People walk behind a robot cell and want to see in. This piece closes the rear of its guard.

Requirements:
- It lies on the outside of a flat steel frame, 866 mm wide, from 1,291 to 2,105 mm above the floor. The frame's window is 760 mm wide and reaches up to 1,955 mm; it is open at the bottom.
- M6 screws with 18 mm washers hold it to the frame: at 403 mm left and right of the middle, 1,440, 1,875 and 2,037 mm above the floor, and at 153 mm left and right, 2,037 mm up.
- A person may lean on it with 200 N. A knock must not shatter it.
- It is fitted at 20 °C and works from 5 to 40 °C, in coolant mist.
- 100 a year.

The pane must be seen through and must not shatter, which rules out glass and makes acrylic a risk. I take 5 mm polycarbonate sheet, smoked and hard-coated on both faces, as coolant can craze the bare sheet and make it brittle. Its cut edges and holes stay bare, so a pane that shows cracks there must be replaced. It is routed to outline in one set-up, with no tooling.

The outline is the frame's own, 866 x 814 mm, so no steel edge stands proud. Corners are rounded to 2.5 mm.

Heat decides the holes. Polycarbonate grows about 53 millionths per kelvin more than steel. Over the 806 mm between the outer screws and 20 K, that is 0.85 mm, or 0.43 mm at each end. Holes of 7.5 mm leave an M6 screw 0.75 mm all round, and the 18 mm washers still cover them.

The frame is open at the bottom, so the pane alone would bow there under a 200 N lean. As a beam of 760 mm span and the full 814 mm height it would bow 94 mm (E = 2,300 N/mm²), and a lean on the free edge bends that edge more. The pull of the screws takes some of this back, but centimetres are left, and they open a gap into the guard. So the pane alone fails the lean, and I ask the frame's designer for a rail behind this edge: a steel angle of 25 x 25 x 3 mm, welded in from leg to leg, 1,291 to 1,316 mm above the floor and flush with the frame's outside. It gives less than 2 mm under 200 N. How far the pane then bows above it is to be tested. The pane's lowest 25 mm lie on the rail, so its own shape needs no change; without the rail it must not be fitted.

The part in build123d (millimetres):

```python
"""Rear pane. X runs from its middle, Y is the height above the floor, and z = 0 is its outside."""

import math
from collections import namedtuple
from functools import cache
from build123d import *

DEPTH = 960
HEIGHT = 2105
DECK_FRONT = 1033
SLOPE = 15
X, Y, Z = Vector(1, 0, 0), Vector(0, 1, 0), Vector(0, 0, 1)
PITCH = {3: 0.5, 4: 0.7, 5: 0.8, 6: 1, 8: 1.25, 10: 1.5, 12: 1.5, 16: 2, 18: 1, 20: 1.5, 22: 1.5, 25: 1.5}


def tan(angle):
    return math.tan(math.radians(angle))


def facing(way, x=0, y=0, z=0):
    """The plane through a point that looks along way."""
    return Plane((x, y, z), x_dir=Y if abs(way.X) > 0.9 else X, z_dir=way)


def spots(place, points, z=0):
    return [place * Pos(u, v, z) for u, v in points]


def outline(points, radius=0, holes=(), windows=()):
    """A polygon with rounded corners, less holes (diameter, centres) and windows (width, height, radius, centres)."""
    area = sum(a[0] * b[1] - a[1] * b[0] for a, b in zip(points, [*points[1:], points[0]]))
    with BuildSketch() as shape:
        Polygon(*(points if area > 0 else points[::-1]), align=None)
        if radius:
            fillet(shape.vertices(), radius)
        for d, centres in holes:
            with Locations(*centres):
                Circle(d / 2, mode=Mode.SUBTRACT)
        for wide, high, corner, centres in windows:
            with Locations(*centres):
                RectangleRounded(wide, high, corner, mode=Mode.SUBTRACT)
    return shape.sketch


def turned(profile, blend=0):
    """A body of revolution about Z from points (radius, z); blend rounds its corners, but for the lowest."""
    with BuildPart() as piece:
        with BuildSketch(Plane.XZ) as half:
            add(outline(profile))
            if blend:
                fillet([corner for corner in half.vertices() if corner.X > 0.1 and corner.Y > profile[0][1] + 0.1], blend)
        revolve(axis=Axis.Z)
    return piece.part


def rod(d, low, high, bore=0):
    return turned([(bore / 2, low), (d / 2, low), (d / 2, high), (bore / 2, high)])


Cut = namedtuple("Cut", "kind plane points size depth lead", defaults=[0])


@cache
def cutter(kind, size, depth, lead):
    if kind == "pocket":
        with BuildPart() as room:
            with BuildSketch():
                RectangleRounded(*size)
            extrude(amount=-depth)
        return room.part
    r = size / 2
    if kind == "back":
        return rod(size, -depth - lead, -depth)
    if kind == "dimple":
        return turned([(0, 0), (r, 0), (r, -depth), (0, -depth - r * tan(31))])
    if kind in ("bore", "fit", "drill"):
        return turned([(0, 0), *([(r + lead, 0), (r, -lead)] if lead else [(r, 0)]), (r, -depth), (0, -depth - r * tan(20) * (kind == "drill"))])
    core, deep = pilot(kind, size, depth)
    return turned([(0, 0), (r, 0), (r, -depth), (core / 2, -depth), (core / 2, -deep), (0, -deep - core / 2 * tan(20))])


def pilot(kind, size, depth):
    """Diameter and depth of the hole that is drilled for a tap or a reamer."""
    return (round(size - PITCH[size], 2), depth + 2.5 * PITCH[size]) if kind == "tap" else (size - 0.2, depth + 0.6)


def machine(cuts):
    """Takes the features out of the part that is being built."""
    for cut in cuts:
        add([place * cutter(cut.kind, cut.size, cut.depth, cut.lead) for place in spots(cut.plane.location, cut.points)], mode=Mode.SUBTRACT)


HALF_D = DEPTH / 2
COS = math.cos(math.radians(SLOPE))


def deck_z(y, under=0):
    """The height at y of the cell's deck, which slopes up to the rear and ends just under the pane, or of a plane so far under it."""
    return DECK_FRONT + (y + HALF_D) * tan(SLOPE) - under / COS


PANE_T = 5
REAR_HALF = 433
REAR_BOTTOM = round(deck_z(HALF_D)) + 1  # this edge needs the frame's rail behind it
CORNER_SCREWS, BAND_SCREWS = (1440, 1875, 2037), [(-153, 2037), (153, 2037)]
CORNER_X = 403
REAR_SCREWS = [(side * CORNER_X, z) for side in (-1, 1) for z in CORNER_SCREWS] + BAND_SCREWS
REAR_PANE_CUTS = [Cut("drill", facing(Z, z=PANE_T), REAR_SCREWS, 7.5, PANE_T + 0.2)]


def rear_pane_face():
    return outline([(-REAR_HALF, REAR_BOTTOM), (REAR_HALF, REAR_BOTTOM), (REAR_HALF, HEIGHT), (-REAR_HALF, HEIGHT)], 2.5)


def pane(face, cuts=()):
    with BuildPart() as sheet:
        extrude(face, amount=PANE_T)
        machine(cuts)
    return sheet.part


@cache
def make_rear_pane():
    return pane(rear_pane_face(), REAR_PANE_CUTS)


result = make_rear_pane()
```
